Two gearboxes face each other across a small robot's shoulder. One turns an arm plate, the other a crank. One design of hub must serve both.

Datum: the shaft's axis and the plane z = 0, with z pointing away from the gearbox.

- Shaft: 8 mm, ending near z = 11. Its 3 mm wide key rises 5.2 mm from the axis and runs from about z = -4 to z = 10.
- First use: a 3 mm arm plate with a 15 mm hole lies against z = 0 on the gearbox side. Four M3 screws on a 23 mm circle.
- Second use: a ball bearing, 15 mm bore and 4 mm wide, sits on the gearbox side of z = 0. A shim washer, 15 x 17 x 0.3 mm, lies between its inner ring and z = 0 and keeps its outer ring off the hub. A 5 mm crank with a 15 mm hole lies against z = 13, with four M3 screws on the same circle.
- Nothing may reach beyond z = -4.5.
- Torque 4.8 N m either way, 30 rpm.
- The hub must not creep along the shaft.
- 800 a year.

Both uses need a 15 mm seat on the gearbox side, and one needs a second seat at z = 13. So the hub is a 30 mm disc, 13 mm long, with a 4 mm nose at one end and a 2 mm pilot at the other, both 14.97 mm in diameter. Nose, pilot and bore are turned from 6061 bar in one chucking, so the bearing and the crank run true to the shaft.

The keyway is broached right through. Holding torque puts 4.8 / 0.004 = 1200 N on the key. The set screw's hole leaves 11.3 mm of the key's length bearing. Over 11.3 x 1.2 mm that is 88 MPa, which 6061-T6 bears well. Between the keyway's corners and the nose's outside 1.9 mm of metal is left.

The four M3 threads run through the disc, so screws enter from either end. They leave 2 mm to the rim. An M4 set screw at mid-length presses on the key and stops the hub from creeping.

CAD program (OpenSCAD, mm):

```openscad
// Drive hub. Keyed to a gearbox's shaft. Its nose carries the upper arm, its pilot the crank.

$fn = 96;

SLIP = 0.03;
LEAD = 0.3;  // lead-in chamfer
SHAFT_D = 8;
KEY_W = 3;
KEYWAY_TOP = 5.4;
HUB_D = 30;
HUB_L = 13;
HUB_PCD = 23;
HUB_NOSE_D = 15;
HUB_NOSE_L = 4;
HUB_PILOT_L = 2;
eps = 0.01;

nose = HUB_NOSE_D - SLIP;
end = HUB_L + HUB_PILOT_L;

module bolt_circle(d, start = 0) {
    for (k = [0:3])
        rotate([0, 0, start + 90 * k])
            translate([d / 2, 0, 0])
                children();
}

// A half section through [diameter, z] points, revolved about z.
module turned(outline) {
    rotate_extrude()
        polygon([for (p = outline) [p[0] / 2, p[1]]]);
}

module keyway(z0, z1) {
    translate([0, -KEY_W / 2, z0 - eps])
        cube([KEYWAY_TOP, KEY_W, z1 - z0 + 2 * eps]);
}

difference() {
    turned([
        [SHAFT_D + 2 * LEAD, -HUB_NOSE_L],
        [nose - 2 * LEAD, -HUB_NOSE_L],
        [nose, LEAD - HUB_NOSE_L],
        [nose, 0],
        [HUB_D, 0],
        [HUB_D, HUB_L],
        [nose, HUB_L],
        [nose, end - LEAD],
        [nose - 2 * LEAD, end],
        [SHAFT_D, end],
        [SHAFT_D, LEAD - HUB_NOSE_L]
    ]);

    keyway(-HUB_NOSE_L, end);

    bolt_circle(HUB_PCD, 45)
        translate([0, 0, -eps])
            cylinder(d = 3, h = HUB_L + 2 * eps);

    translate([0, 0, HUB_L / 2])
        rotate([0, 90, 0])
            cylinder(d = 4, h = HUB_D);
}
```
